This cover closes an 8 bar oval cylinder of 32 x 23 mm with corners of 8.5 mm radius, stops its piston and leads air beneath it (datum: centre of the cover's underside, front at -Y). It fits a recess whose roof lies 5 up and meets the side walls in a 0.38 fillet, open at front and rear, with side walls at X ±16.5 on the faces, ±16 at Y ±13.2 and ±18.5 at Y ±5.5, except that the left front corner isn't drawn in; M3 threads lie at ±10.7, ±15, and two switch slots break out at the front between X ±4.6, 4.4 deep. The piston's skirt, 30.2 x 21.2, comes to rest 2.8 up; air from a 1.8 hole at 13.7, -11.2 must reach it, another at -14, -11.6 must stay shut, and a rubber seal with strands 0.8 wide and 1.25 high runs 0.85 outside the bore, round both holes and out in a tab at X 4, rearward to Y 14.9; 4,000 a year, nothing below the underside.

At 8 bar the air pushes on about 757 mm² inside the seal's middle line, or 606 N, and four M3 screws take 150 N each. The cover is milled from 6061-T6 flat bar in two set-ups and hard anodised.

Its outline follows the recess with 0.15 mm of gap. The one odd corner lets it in one way only, so the air holes can't be swapped. A notch 11 mm wide keeps the switch slots open, and pockets 2.8 mm deep sink the low screw heads.

The seal's groove is 1.2 mm wide and 1 mm deep, which squeezes the strand by 20 percent and leaves it room to spread. Inside it, a recess takes the piston's skirt. The piston rests on a narrow ledge, and the floor within is 0.5 mm lower, so air acts under most of the piston from the start. A groove 1.6 mm wide brings that air from the right-hand hole.

The part in FreeCAD (millimetres):

```python
"""Bottom cover."""

import FreeCAD as App
import Part
from FreeCAD import Vector

EDGE = 0.3
WIDTH = 36
RECESS_LENGTH = 33
RECESS_Z = 5.2
WAIST_X, WAIST_Y = 16, 13.2  # the recess draws in towards its front and rear
BULGE_X, BULGE_Y, RECESS_BLEND = 18.5, 5.5, 5  # and swells round the cover seal's groove
BORE = (32, 23, 8.5)  # polished to Ra 0.4
PISTON_Z = 3
AIRWAY_D = 1.8
RISER_A, RISER_B = (13.7, -11.2), (-14, -11.6)  # air holes in the recess's roof: A feeds the cylinder from below, B must stay shut
SLOT_DEPTH = 4.4
M3_HOLE = 3.2
COVER_GAP, COVER_T = 0.15, 5
COVER_Z = RECESS_Z - COVER_T
COVER_SCREW_X = 10.7
COVER_SCREW_Y = 15
HEAD_POCKET_WIDTH, HEAD_POCKET_DEPTH = 6.2, 2.8
NOTCH_WIDTH, NOTCH_CORNER = 11, 2.5
GASKET_MIDDLE = 0.85
GASKET_WIDTH = 0.8
GASKET_GROOVE_WIDTH, GASKET_GROOVE_DEPTH = 1.2, 1  # the seal is squeezed 20%
TAB_X, TAB_END = 4, 14.5  # the seal's tab lets it into its groove one way up only
CUP_INSET = 0.6  # the cover's recess for the piston's skirt
STOP_LEDGE, AIR_RELIEF = 2.5, 0.5  # the piston rests on the ledge, and air gets under it
FEED_WIDTH, FEED_END = 1.6, (9, -5)  # groove from the riser of port A


def grown(oval, by):
    """An oval that is larger by so much a side."""
    length, width, radius = oval
    return length + 2 * by, width + 2 * by, radius + by


def corners(x, y):
    return [(x, y), (-x, y), (-x, -y), (x, -y)]


def upright_edges(shape):
    return [e for e in shape.Edges if e.BoundBox.ZLength > 0.1]


def oval_block(oval, height):
    """A block with rounded corners, centred on the origin and standing on XY."""
    length, width, radius = oval
    block = Part.makeBox(length, width, height, Vector(-length / 2, -width / 2, 0))
    return block.makeFillet(radius, upright_edges(block))


def slot(start, end, width, height):
    """A round-ended bar between two centres, standing on XY."""
    a, b = Vector(start[0], start[1], 0), Vector(end[0], end[1], 0)
    along = (b - a).normalize() * (width / 2)
    side = Vector(-along.y, along.x, 0)
    outline = Part.Wire([
        Part.LineSegment(a - side, b - side).toShape(),
        Part.Arc(b - side, b + along, b + side).toShape(),
        Part.LineSegment(b + side, a + side).toShape(),
        Part.Arc(a + side, a - along, a - side).toShape(),
    ])
    return Part.Face(outline).extrude(Vector(0, 0, height))


def recess_wall(side, gap=0):
    """One wall of the cover's recess or, with a gap, one end of the cover, from front to rear.
    The corner by riser B has no waist, so the cover goes in one way only."""
    half = [(RECESS_LENGTH / 2, WIDTH / 2), (WAIST_X, WAIST_Y), (BULGE_X, BULGE_Y)]
    front = half if side > 0 else half[::2]
    return [(side * (x - gap), y) for x, y in [(x, -y) for x, y in front] + half[::-1]]


def recess_block(gap, height):
    left, right = recess_wall(-1, gap), recess_wall(1, gap)
    points = [Vector(x, y, 0) for x, y in right + left[::-1]]
    block = Part.Face(Part.makePolygon(points + points[:1])).extrude(Vector(0, 0, height))
    bends = [e for e in upright_edges(block) if abs(e.CenterOfMass.y) < WIDTH / 2 - 0.1]
    return block.makeFillet(RECESS_BLEND, bends)


def feed_groove(width, height):
    """The way of the air from the riser of port A into the cylinder."""
    return slot(FEED_END, RISER_A, width, height)


def eye_d(width):
    """Across an eye of the cover seal, or of its groove, by the strand's width."""
    return AIRWAY_D + GASKET_WIDTH + width


def gasket(width, height):
    """The cover seal or its groove: a ring round the bore, an eye round each riser, and a tab."""
    ring = oval_block(grown(BORE, GASKET_MIDDLE + width / 2), height)
    ring = ring.fuse(slot((TAB_X, 0), (TAB_X, TAB_END), width, height))
    ring = ring.cut(oval_block(grown(BORE, GASKET_MIDDLE - width / 2), height))
    eyes = [Part.makeCylinder(eye_d(width) / 2, height, Vector(x, y, 0)) for x, y in (RISER_A, RISER_B)]
    return ring.multiFuse(eyes).removeSplitter()


cover = recess_block(COVER_GAP, COVER_T)
notch = oval_block((NOTCH_WIDTH, 2 * SLOT_DEPTH, NOTCH_CORNER), COVER_T)
cover = cover.cut(notch.translated(Vector(0, -WIDTH / 2, 0)))

# Open-sided pockets for the screw heads
reach = WIDTH / 2 - COVER_SCREW_Y
for x, y in corners(COVER_SCREW_X, WIDTH / 2):
    cover = cover.cut(slot((x, y - reach), (x, y + reach), HEAD_POCKET_WIDTH, HEAD_POCKET_DEPTH))

bottom_edges = [e for e in cover.Edges if abs(e.CenterOfMass.z) < 1e-4]
cover = cover.makeChamfer(EDGE, bottom_edges)
top_edges = [e for e in cover.Edges
             if abs(e.CenterOfMass.z - COVER_T) < 1e-4 and abs(e.CenterOfMass.x) > BORE[0] / 2 - 1]
cover = cover.makeChamfer(EDGE, top_edges)

for x, y in corners(COVER_SCREW_X, COVER_SCREW_Y):
    cover = cover.cut(Part.makeCylinder(M3_HOLE / 2, COVER_T + 2, Vector(x, y, -1)))

# Seal groove, piston recess and the air's way under the piston
groove = gasket(GASKET_GROOVE_WIDTH, GASKET_GROOVE_DEPTH)
cover = cover.cut(groove.translated(Vector(0, 0, COVER_T - GASKET_GROOVE_DEPTH)))
cup = oval_block(grown(BORE, -CUP_INSET), COVER_T)
cover = cover.cut(cup.translated(Vector(0, 0, PISTON_Z - COVER_Z)))
relief = oval_block(grown(BORE, -STOP_LEDGE), COVER_T)
relief = relief.fuse(feed_groove(FEED_WIDTH, COVER_T)).removeSplitter()
cover = cover.cut(relief.translated(Vector(0, 0, PISTON_Z - COVER_Z - AIR_RELIEF)))

result = cover.removeSplitter()
Part.show(result)
```
